A camera ball hangs under an unmanned aircraft and turns endlessly about a vertical axis. This shaft carries it.

- Datum: the fixed housing's lower face, z up.
- The housing's mouth is 33.5 mm in diameter, z = 0 to 3. Above it sit two 6805 bearings (25 x 37 x 7), z = 3 to 17.
- A motor rotor (bore 22.05) sits at z = 26 to 42 and an encoder ring (bore 22.05) at 42 to 48. Bearings, rotor and ring must be clamped together; a loose spacer may fill the gap.
- A slip ring's core, 11.94 mm in diameter, reaches down to z = 34. Its wires go on down to the ball. Its body starts at z = 60.
- The ball's yoke bolts on at z = -8, with four M4 clearance holes on 30 x 44 mm.
- The ball and yoke weigh 3 kg, centred at z = -131; 3.8 g in any direction. Motor torque 1.8 N·m.
- 12 a year.

Concentric bearing, rotor and encoder seats call for one turning set-up, so the seats and thread are cut in one chucking from 7075-T6 bar.

A 76.2 mm flange, 7 mm thick, takes the yoke's four M4 screws and stays 1 mm below the housing. A 28.5 mm shoulder passes through the mouth and stops the lower bearing. The bearing seat is 25.01 mm, a light press. Above it the shaft is 22 mm up to z = 44, which centres the rotor and the first 2 mm of the encoder ring; a 2 mm thread relief follows. An M20 x 1 thread from z = 46 to 58 takes a KM4 lock nut, which clamps the whole stack and keeps the shaft from dropping out. The nut does not lock by itself, and the shaft has no keyway for a tab washer, so its thread is set with medium threadlocker, kept clear of the bearings.

The 12 mm bore lets the slip ring's core and wires through. At the bearings the side load gives 112 N x 141 mm = 15.8 N·m, or 11 MPa on 1,450 mm³, so stiffness and fits govern here, not strength. The adjacent bearings feel it more: about 15.8 N·m / 7 mm = 2.3 kN each at full load.

The part in CadQuery (millimetres):

```python
"""Pan shaft."""

import cadquery as cq

GAUGE_THICK = 3.04
TURRET = (140, 0, 460)
YOKE_Z = 120
YOKE_SCREWS = (30, 44)
PAN_Z = 591
PAN_D = 76.2
PAN_FLANGE = TURRET[2] + YOKE_Z + GAUGE_THICK - PAN_Z
PAN_RELIEF = 9.2
PAN_SHAFT = [(6, PAN_FLANGE), (PAN_D / 2, PAN_FLANGE), (PAN_D / 2, -1), (14.25, -1), (14.25, 3), (12.505, 3), (12.505, 16), (12, 16.5), (11, 16.5), (11, 44), (PAN_RELIEF, 44), (PAN_RELIEF, 46),
             (10, 46.8), (10, 57), (9, 58), (6, 58)]  # seat 25 k5


def turned(corners):
    """A solid of revolution about z; corners are (radius, z)."""
    return cq.Workplane("XZ").polyline(corners).close().revolve(360, (0, 0, 0), (0, 1, 0))


def make_pan_shaft():
    return (
        turned(PAN_SHAFT)
        .copyWorkplane(cq.Workplane("XY", origin=(0, 0, -1)))
        .rect(*YOKE_SCREWS, forConstruction=True)
        .vertices()
        .hole(4, 10)
    )


result = make_pan_shaft()
```
